In a hedge trimmer's gearbox, this part turns the rotation of an eccentric into the stroke of a cutter blade. The eccentric is 32 mm in diameter, has 9 mm of throw and turns at 1,470 rpm; the blade's drive pin is 8 mm in diameter, with its centre 53 mm from the eccentric's. Between the gear's face and the wear plate above there is 3.8 mm of room. A blade jammed at mid-stroke loads the part with 2.3 kN along its length, in push or pull. It runs in grease, and 60,000 are needed a year.

The load runs in one plane and the room is only 3.8 mm high, so a flat link does the job. I blank it from 3 mm C45, harden it to 54 HRC and grind both eyes. At this volume that costs less than a forging with needle bearings.

Both eyes run plain, with 0.08 mm of play on the diameter for grease. The large eye has a 20 mm outer radius, which leaves walls of 3.96 mm. They are the weakest section: 2,300 / (2 × 3.96 × 3) = 97 MPa. They are also wider than the sheet is thick, which suits blanking. The pin's eye has 4.5 mm walls.

Between the eyes the shank narrows to 12 mm, where the stress is 64 MPa. Rounded shoulders lead it into both eyes, so that no sharp corner starts a crack.

The model, in CadQuery:

```python
"""Blade rod."""

import cadquery as cq

ECCENTRIC_D = 32
BLADE_ROD_L = 53
BLADE_ROD_T = 3
ROD_PLAY = 0.08
PIN_D = 8

# The outline, symmetric about the X axis, with a round end at each hole
rod = (
    cq.Workplane("XY")
    .moveTo(0, 20)
    .lineTo(-8.5, 20)
    .lineTo(-22.5, 6)
    .lineTo(-41, 6)
    .lineTo(-48, 8.5)
    .lineTo(-BLADE_ROD_L, 8.5)
    .threePointArc((-BLADE_ROD_L - 8.5, 0), (-BLADE_ROD_L, -8.5))
    .lineTo(-48, -8.5)
    .lineTo(-41, -6)
    .lineTo(-22.5, -6)
    .lineTo(-8.5, -20)
    .lineTo(0, -20)
    .threePointArc((20, 0), (0, 20))
    .close()
    .extrude(BLADE_ROD_T)
)

# Round the corners between the two ends
for x, radius in [(-8.5, 20), (-22.5, 10), (-41, 8), (-48, 8)]:
    rod = rod.edges("|Z").filter(lambda e: abs(e.Center().x - x) < 0.1).fillet(radius)

result = (
    rod.faces(">Z")
    .workplane(origin=(0, 0, 0))
    .hole(ECCENTRIC_D + ROD_PLAY)
    .pushPoints([(-BLADE_ROD_L, 0)])
    .hole(PIN_D + ROD_PLAY)
)
```
